Please design the link rod that holds a walking leg's shank upright. It joins two forks whose pivots must end up 380 mm apart.

Measured along the rod from the inner pivot, the inner fork's end face lies at 146 mm and the outer fork's at 292 mm. Each fork has an M12 × 1.25 right-hand thread, 14 mm deep from that face, and is locked by a jam nut 6 mm thick. The forks look the same after half a turn.

The rod sees up to 2.5 kN, push and pull. Its forks can't turn sideways on their pins, so the leg's flexing also bends it with up to 30 N·m. It works outdoors in dust and takes the odd knock from a stone. Six are needed a year.

Push decides the diameter. Over 380 mm between pivots, a 16 mm aluminium bar buckles at π² × 71,000 × 3,217 / 380² = 15.6 kN, six times the load. A plain 12 mm bar would manage 4.9 kN, too little reserve for a rod that stones can bend.

I turn it from 16 mm 7075-T6 bar. The middle is 126 mm long and each end 24 mm, 174 mm in all. Of those 24 mm, 14 fill the fork's thread and 10 remain for the jam nut and the thread relief.

The relief, 10 mm in diameter and 2.5 mm long, is the weakest section: 2,500 / 78.5 + 30,000 / 98.2 = 337 MPa. 7075-T6 yields only at about 500 MPa, but in fatigue it endures about 160 MPa, and a cut thread can take three quarters of that, which leaves 40. The relief's corners have 0.6 mm radii, but those can't make up for so much: in these forks the rod would crack from the leg's flexing.

Stronger material alone won't do. Steel is three times as stiff, so the same flexing would bend the rod with up to 90 N·m, about 950 MPa in the relief. Quenched and tempered 42CrMo4 endures about 500 MPa when smooth, and 125 in a cut thread.

Nor will a thicker end do by itself, even if the forks took one: with a 14 mm relief the aluminium would still see 2,500 / 154 + 30,000 / 269 = 128 MPa. A steel rod with the present ends and a softer middle would have to keep the bending down to (125 - 32) × 98.2 = 9,100 N·mm. It would then buckle at about 9.1 / 30 × 15.6 = 4.7 kN, no better than the plain 12 mm bar.

Both together could do, but not in these forks. A steel rod with a 14 mm relief and an 11 mm middle would be bent with about 3 × 719 / 3,217 × 30 = 20 N·m. It would see 2,500 / 154 + 20,000 / 269 = 91 MPa and buckle at about 20 / 30 × 15.6 = 10.4 kN. But its M16 threads would leave only 2 mm of the forks' 20 mm height above and below them, so it needs higher forks, and 91 MPa is not far below an estimated 125.

So I have no rod that lasts in these forks, and the lead engineer must choose whether forks and rod may change together. Until then no rod should be made for walking. The program keeps to the forks in the brief.

I propose to make each fork's threaded end a separate head that swings sideways on an upright 10 mm pin in a PTFE-lined bush, 26 mm behind the end face and fitted closely so that it can't tip up or down. This would bring each end face 40 mm nearer the other, and the rod's middle would shrink from 126 to 46 mm. With a friction of 0.1 the pin would still pass on 0.1 × 2,500 × 5 = 1,250 N·mm, so the relief would see 2,500 / 78.5 + 1,250 / 98.2 = 45 MPa.

The upright pins would be 118 mm apart. So that push can't fold the rod sideways between them, each fork would have to hold its pin with more than 2 × 2,500 / 118 = 42 N/mm. The inner fork is the softer one, and its two arms, 8 mm thick, 20 high and 132 long, give about 2 × 3 × 71,000 × 853 / 132³ = 158 N/mm.

Even 45 MPa is too much for a cut thread in 7075-T6, so with these heads the rod would be of quenched and tempered 42CrMo4, blackened and oiled. Its 125 MPa is an estimate, so one such rod must first pass a fatigue test in its forks.

Both threads are right-hand, so one tool cuts both. The length is set before the pins go in, by turning a fork half a turn at a time, 0.625 mm a step.

CAD program (OpenSCAD, mm):

```openscad
// Rod. Its axis is z, and z = 0 lies at its middle, 219 mm from the inner pivot.

$fn = 96;

THIGH = 440;
SLIDER_X = 60;
ROD_LENGTH = THIGH - SLIDER_X;
LEAD_IN = 0.5;
INNER_FORK = 146;
OUTER_FORK = 88;
FORK_BLOCK = 14;
ROD_D = 16;
ROD_THREAD = [12, 1.25];
ROD_END = 24;
ROD_RELIEF = [10, 2.5];
RELIEF_R = 0.6;  // in the relief's corners, against fatigue
ROD_PLAIN = ROD_LENGTH - INNER_FORK - OUTER_FORK - 2 * (ROD_END - FORK_BLOCK);

// The section's edge from the middle up to the end face, and on past the axis.
module section() {
    shoulder = ROD_PLAIN / 2;
    top = shoulder + ROD_END;
    end = [
        [ROD_D / 2, shoulder - LEAD_IN],
        [ROD_D / 2 - LEAD_IN, shoulder],
        [ROD_RELIEF[0] / 2, shoulder],
        [ROD_RELIEF[0] / 2, shoulder + ROD_RELIEF[1]],
        [ROD_THREAD[0] / 2, shoulder + ROD_RELIEF[1]],
        [ROD_THREAD[0] / 2, top - LEAD_IN],
        [ROD_THREAD[0] / 2 - LEAD_IN, top],
        [-1, top]
    ];
    polygon(concat(end, [for (i = [len(end) - 1 : -1 : 0]) [end[i][0], -end[i][1]]]));
}

rotate_extrude()
    intersection() {
        offset(r = -RELIEF_R) offset(delta = RELIEF_R) section();
        translate([0, -ROD_LENGTH / 2]) square([ROD_D, ROD_LENGTH]);
    }
```
